Rear wall of a wooden table case's lower half. It carries the lid's hinges, a power socket and a battery case. Datum: middle of the lower edge, outer face; x to the right seen from outside; mm.

- Case 180 wide, upright corners rounded to 4. Side walls 9 thick and a floor 12 thick at the lower edge end 4.5 and 4.6 inside the outer face.
- Seam plane: 154.4 up at the outer face, falling 30 degrees inwards.
- Hinge screws 2.5 x 10 through 2 mm leaves, at x ±37 and ±63, 141.4 up. Lifting the case by its lid puts 30 N on the four.
- Socket at x 45, 42 up: M12 thread 14 long, 11 across two flats, flange 13.8, nut 4.3 thick inside.
- Battery case at x -20, 42 up: 67 x 35, corners 1.5, passing right through; leads leave its right end 11.5 above its middle. A seat 50 wide and 60 high, centred behind it and glued to the wall's inner face, bridges the opening; the case is taped to it and stands 3 proud outside.
- A deck comes to 12.3 inside the outer face.
- Cherry outside; 10,000 a year.

The hinge screws set the thickness. They go 8 mm into the wood and want pilots 9 mm deep, so I take MDF that is 12 mm thick with its veneer, which leaves 3 mm behind each 1.8 mm pilot.

That is too thick for the socket: 12 mm of board and a 4.3 mm nut exceed its 14 mm thread. A recess 18 mm across and 4 mm deep leaves 8 mm to clamp. The hole below it is 12.2 mm with flats 11.2 mm apart, so the socket cannot turn under its nut.

The battery opening is 67.4 by 35.4 mm, 0.2 mm clear all round. A 7 mm hole breaks into its right end; it passes the leads and lets a blade lever the case out.

Rebates 7.5 mm deep take the sides and the floor behind a 4.5 mm lip. The top is bevelled to the seam, with its sharp outer edge cut 0.5 mm lower. The 4 mm rounds would cut through a face veneer, so they are routed in the bare board and fleece-backed cherry veneer is then wrapped round them. The rest is routing and drilling.

The part in CadQuery (millimetres):

```python
"""Base back."""

from math import radians, tan
import cadquery as cq

SIZE = 180
ROUND = 4
WALL = 9
BACK = 12  # takes the hinge screws
LIP = 4.5  # what a rebate leaves standing
FIT = 0.1  # added to the corner radius of the battery's opening
SLOPE, SEAM_FRONT = 30, 53.5  # the lid parts from the base on this slope
SEAM_BREAK = 0.5
FLOOR = 12  # its weight steadies the case under the open lid
PAD = 3
HALF, INNER, RISE = SIZE / 2, SIZE / 2 - WALL, tan(radians(SLOPE))
SEAM_BACK = SEAM_FRONT + SIZE * RISE
HINGE_X = 50
HINGE_HOLES = [(-13, 13), (13, 13)]
HINGE_PILOT = 1.8
HINGE_PILOT_DEPTH = 9
POWER_Z = 45
POWER_Y = POWER_Z - SEAM_BACK
JACK_X, JACK_HOLE, JACK_FLATS, JACK_RECESS, JACK_SUNK = 45, 12.2, 11.2, 18, 4  # M12 socket for a 5.5 x 2.1 barrel plug
BATTERY_X = -20
BATTERY_L = 67
BATTERY_W = 35
BATTERY_R = 1.5
BATTERY_PLAY, RELIEF_D = 0.2, 7
RELIEF_AT = (BATTERY_X + BATTERY_L / 2 + 2, POWER_Y + 11.5)  # passes the battery's leads, and a blade to lever its case out


def span(x, y, z):
    """A block between two values on each axis."""
    return (
        cq.Workplane("XY", origin=(min(x), min(y), min(z)))
        .box(abs(x[1] - x[0]), abs(y[1] - y[0]), abs(z[1] - z[0]), centered=False)
    )


def pilot(d, depth):
    """A drilled hole with its point, from z = 0 down."""
    point = d / 2 / tan(radians(59))
    return (
        cq.Workplane("XZ")
        .polyline([(0, 0), (d / 2, 0), (d / 2, point - depth), (0, -depth)])
        .close()
        .revolve(360, (0, 0, 0), (0, 1, 0))
    )


def end_wall(thick, low, high):
    """Back, y = 0 on the seam: round edges, rebates for the sides, and the seam's bevel."""
    wall = span((-HALF, HALF), (low, high), (-thick, 0)).edges("|Y and >Z").fillet(ROUND)
    for side in (-1, 1):
        wall = wall.cut(span((side * INNER, side * HALF), (low, high), (-thick, -LIP)))
    bevel = (
        cq.Workplane("YZ")
        .polyline([(0, 0), (-thick * RISE, -thick), (0, -thick)])
        .close()
        .extrude(SIZE, both=True)
    )
    return wall.cut(bevel)


def floor_rebate(foot, thick):
    return span((-HALF, HALF), (foot, foot + FLOOR), (-thick, -LIP))


def hinge_pilots(way):
    return [(side * HINGE_X + x, way * y) for side in (-1, 1) for x, y in HINGE_HOLES]


battery = (
    cq.Workplane("XY", origin=(BATTERY_X, POWER_Y, 0))
    .rect(BATTERY_L + 2 * BATTERY_PLAY, BATTERY_W + 2 * BATTERY_PLAY)
    .extrude(-BACK)
    .edges("|Z")
    .fillet(BATTERY_R + FIT)
)
relief = cq.Workplane("XY").center(*RELIEF_AT).circle(RELIEF_D / 2).extrude(-BACK)

# two flats keep the socket from turning
jack_plane = cq.Workplane("XY", origin=(JACK_X, POWER_Y, 0))
jack = (
    jack_plane.circle(JACK_HOLE / 2)
    .extrude(-BACK)
    .intersect(cq.Workplane("XY", origin=(JACK_X, POWER_Y, 0)).rect(JACK_RECESS, JACK_FLATS).extrude(-BACK))
)
recess = cq.Workplane("XY", origin=(JACK_X, POWER_Y, 0)).circle(JACK_RECESS / 2).extrude(-JACK_SUNK)

wall = (
    end_wall(BACK, PAD - SEAM_BACK, -SEAM_BREAK)
    .cut(floor_rebate(PAD - SEAM_BACK, BACK))
    .cut(battery)
    .cut(relief)
    .cut(jack)
    .cut(recess)
)
for x, y in hinge_pilots(-1):
    wall = wall.cut(pilot(HINGE_PILOT, HINGE_PILOT_DEPTH).translate((x, y, 0)))

result = wall
```
